A finger of our prosthetic hand has a link-driven middle joint, and the link's pins have a little play. We want a spring at the joint that always pushes the finger open, so that the fingertip does not rattle.

It goes round a plastic sleeve 7 mm in diameter and 6 mm long, in a gap 6.1 mm wide. It may reach 4.8 mm from the joint's axis. One end bears on the inner segment, on a flat parallel to the finger and 4.55 mm from the axis. The other bears on the outer segment, in a groove that leans 20° toward the palm when the finger is straight.

The joint bends by up to 103° at every grasp. About 5 N mm is enough with the finger open. Shut, it should stay under 35 N mm, so as not to eat into the grip. The spring is partly in view and meets sweat. 600 per year.

A torsion coil on the sleeve fits the gap and works directly between the two segments. It is coiled from 0.7 mm stainless 301 wire, which needs no coating against sweat.

Seven turns at a mean diameter of 8.4 mm give 190,000 × 0.7⁴ / (64 × 8.4 × 7) = 12 N mm per radian. Fitted with 30° of preload it pushes with 6 N mm. With the joint bent by 103° it pushes with 28 N mm. The wire then sees close to 900 MPa, which is moderate for hard-drawn wire at every grasp.

Winding up makes the coil narrower and longer, and both need room. Its inside shrinks from 7.7 to about 7.4 mm, still free of the 7 mm sleeve. Its length grows from 5.8 to about 6.0 mm, inside the 6.1 mm gap.

Both legs are straight and 8 mm long. They simply lie on their seats, so the spring needs no fastening.

The program draws the spring free, as it is coiled. Coiled to the shape that it has in an open finger, with the outer leg 20° toward the palm, it would have no preload, and would push with nothing where about 5 N mm is needed. So the outer leg stands 30° further back: free, it leans 10° toward the back of the finger, and the coil's mean diameter is 8.5 mm, which the preload draws in to 8.4 mm.

The part in build123d (millimetres):

```python
"""Return spring, drawn in its free shape, as it is coiled. The joint's axis is z; x runs toward the fingertip, y toward the back."""

import functools
from build123d import *

# Radius and lean are those in an open finger, where the spring is already wound on by its preload
SPRING_WIRE = 0.7
SPRING_R = 4.2
SPRING_TURNS = 7
SPRING_PITCH = 0.72
SPRING_LEG = 8
SPRING_LEAN = 20
SPRING_PRELOAD = 30


def circle(d, centre=(0, 0), plane=Plane.XY):
    return plane * Face(Wire.make_circle(d / 2, Plane(origin=(*centre, 0))))


def spring_path(bend):
    """The return spring's wire in the first segment's frame, about the middle joint, wound on by bend, which draws the coil in."""
    turns = SPRING_TURNS + (SPRING_LEAN + bend) / 360
    height, radius = turns * SPRING_PITCH, SPRING_R * (SPRING_TURNS + SPRING_LEAN / 360) / turns
    coil = Plane(origin=(0, 0, height / 2), x_dir=(0, 1, 0), z_dir=(0, 0, -1)) * Edge.make_helix(SPRING_PITCH, height, radius)
    way_in, way_out = (Vector(t.X, t.Y, 0).normalized() for t in (coil % 0, coil % 1))
    return [Edge.make_line(coil @ 0 - way_in * SPRING_LEG, coil @ 0), coil, Edge.make_line(coil @ 1, coil @ 1 + way_out * SPRING_LEG)]


def return_spring(bend):
    legs_and_coil = spring_path(bend)
    count = SPRING_TURNS * 12
    points = [legs_and_coil[0] @ (k / 6) for k in range(6)] + [legs_and_coil[1] @ (k / count) for k in range(count)] + [legs_and_coil[2] @ (k / 4) for k in range(5)]
    with BuildPart() as spring:
        path = Edge.make_spline(points)
        sweep(circle(SPRING_WIRE, plane=Plane(origin=path @ 0, z_dir=path % 0)), Wire([path]))
    return spring.part


@functools.cache
def make_return_spring():
    return return_spring(-SPRING_PRELOAD)


result = make_return_spring()
```
